The battery plug of a quadcopter has to stay put while people push and pull on it with 80 N. Origin on the aircraft's floor at the middle of the plug, x toward its mouth, mm.

- Plug, standing on edge, 28 high: body 14 thick from x −6.5 to 13.5; potted cap 17 thick, its upright edges rounded by 1, from x −18.5 to −6.5.
- Two 6.5 leads leave the cap toward −y at x −12.5, heights 7 and 21. The plug is already soldered to them when it is fitted.
- The mating plug arrives from +x and needs the last 5 mm of the body free.
- Floor: a 3 mm plate, reachable from both sides. Deck: 33 above the floor.
- A receiver lies on the floor from x 2.5 to 18.5, beyond y 10.
- Currents reach 240 A, so it must not feed a fire. 2,000 a year.

With its leads already soldered, the plug can only be covered from above. So the holder is a hood, open below, moulded in flame-retardant glass-filled nylon.

The cap is 1.5 mm wider than the body on each side. The pocket follows that step with 0.1 mm play at its tight end: its shoulders take the pull, its back wall the push. The cap's rounded edges and the play leave the shoulders two flat strips, 28 mm high and on average 0.28 mm wide: 80 / (2 x 28 x 0.28) = 5 MPa, which this nylon bears easily.

Walls are 2 mm and the top is at 30 mm, under the deck. The hood ends at x = 7.5 and leaves 6 mm of the body free. A slot, open at the bottom, passes both leads.

Two ears, 3.5 mm thick, take M3 screws 29 mm apart. A pull at mid-height tips the hood about its front edge: 80 x 14 / 10.5 = 107 N, shared by both screws.

The walls lean 0.5° for release. The mouth and the land round the slot lean 3°, because the mould's halves shut on each other there.

CAD program (build123d, mm):

```python
"""Plug holder."""

import math
from build123d import *

M3_CLEAR = 3.2
DRAFT, SHUT_OFF = 1, 3  # degrees: of the ears' edges, and of faces where the mould's halves shut on each other
BATTERY_LEAD_D = 6.5
PLUG_Y, PLUG_T, PLUG_H, PLUG_PITCH = 90, 14, 28, 14
PLUG_BACK = -18.5
PLUG_SHOULDER = -6.5
PLUG_CAP_T = 17
PLUG_LEAD_X = (PLUG_BACK + PLUG_SHOULDER) / 2
HOOD_WALL, HOOD_PLAY, HOOD_END, HOOD_DRAFT = 2, 0.1, 7.5, 0.5
LEAD_LAND = (12, 4, 26)  # width, depth and height of the land round the leads' slot
EAR_X, EAR_SPAN, EAR_W, EAR_T = -3, 29, 10, 3.5
UP = (Align.CENTER, Align.CENTER, Align.MIN)


def rounded(corners):
    """A polygon of (x, y, corner radius)."""
    points, ends = [Vector(x, y) for x, y, _ in corners], []
    with BuildSketch() as shape:
        with BuildLine():
            for k, (point, (_, _, radius)) in enumerate(zip(points, corners)):
                come, go = (point - points[k - 1]).normalized(), (points[(k + 1) % len(points)] - point).normalized()
                reach = radius * math.tan(math.radians(come.get_angle(go)) / 2)
                ends.append((point - come * reach, point + go * reach))
                if radius:
                    TangentArc(*ends[k], tangent=come)
            for k in range(len(ends)):
                Line(ends[k - 1][1], ends[k][0])
        make_face()
    return shape.sketch


def left_and_right(points):
    return points + [(-x, *rest) for x, *rest in reversed(points)]


def front_and_rear(points):
    return points + [(x, -y, *rest) for x, y, *rest in reversed(points)]


EAR_PLACES = [(EAR_X, PLUG_Y + side * EAR_SPAN / 2) for side in (1, -1)]


def round_the_plug(gap, end_x, inside_corner, outside_corner):
    """A line that keeps a gap from the plug's cap and body, as far as end_x."""
    cap, body = PLUG_CAP_T / 2 + gap, PLUG_T / 2 + gap
    return rounded(front_and_rear([(PLUG_BACK - gap, -cap, outside_corner), (PLUG_SHOULDER + gap, -cap, inside_corner), (PLUG_SHOULDER + gap, -body, 0), (end_x, -body, 0)]))


def hood_body():
    """The holder's outside: the hood, whose mouth leans back, the leaning land for the leads' slot and the two ears."""
    gap = HOOD_PLAY + PLUG_H * math.tan(math.radians(HOOD_DRAFT)) + HOOD_WALL
    width, depth, height = LEAD_LAND
    with BuildPart() as hood:
        extrude(round_the_plug(gap, HOOD_END + 1, 1.2, 2.5), PLUG_H + HOOD_WALL, taper=HOOD_DRAFT)
        split(bisect_by=Plane.YZ.offset(HOOD_END).rotated((0, -SHUT_OFF, 0)), keep=Keep.BOTTOM)
        fillet(hood.edges().group_by(Axis.Z)[-1], 0.8)
        with BuildSketch():
            with Locations((PLUG_LEAD_X, -PLUG_CAP_T / 2 - gap)):
                RectangleRounded(width, depth, 1.6)
        extrude(amount=height, taper=SHUT_OFF)
        with BuildSketch():
            with Locations((EAR_X, 0)):
                SlotCenterToCenter(EAR_SPAN, EAR_W, rotation=90)
        extrude(amount=EAR_T, taper=DRAFT)
    return hood.part


def hood_hollows():
    """The pocket, whose back wall and shoulders take the push and the pull, the slot for the leads and the screw holes."""
    lean, slot = PLUG_H * math.tan(math.radians(HOOD_DRAFT)), BATTERY_LEAD_D / 2 + 0.4
    with BuildPart() as hollows:
        extrude(round_the_plug(HOOD_PLAY + lean, HOOD_END + 2, 0.6, 1), PLUG_H, taper=HOOD_DRAFT)
        fillet(hollows.edges().group_by(Axis.Z)[-1], 0.3)
        with BuildSketch(Plane.XZ):
            with Locations((PLUG_LEAD_X, 0)):
                add(rounded(left_and_right([(slot + 0.5, 0, 0), (slot, (PLUG_H + PLUG_PITCH) / 2 + slot, slot - 0.2)])))
        extrude(amount=PLUG_CAP_T / 2 + HOOD_WALL + LEAD_LAND[1])
        with Locations(*[(x, y - PLUG_Y) for x, y in EAR_PLACES]):
            Cone(M3_CLEAR / 2 + 0.1, M3_CLEAR / 2, EAR_T, align=UP)
    return hollows.part


with BuildPart() as holder:
    add(hood_body())
    add(hood_hollows(), mode=Mode.SUBTRACT)

result = holder.part
```
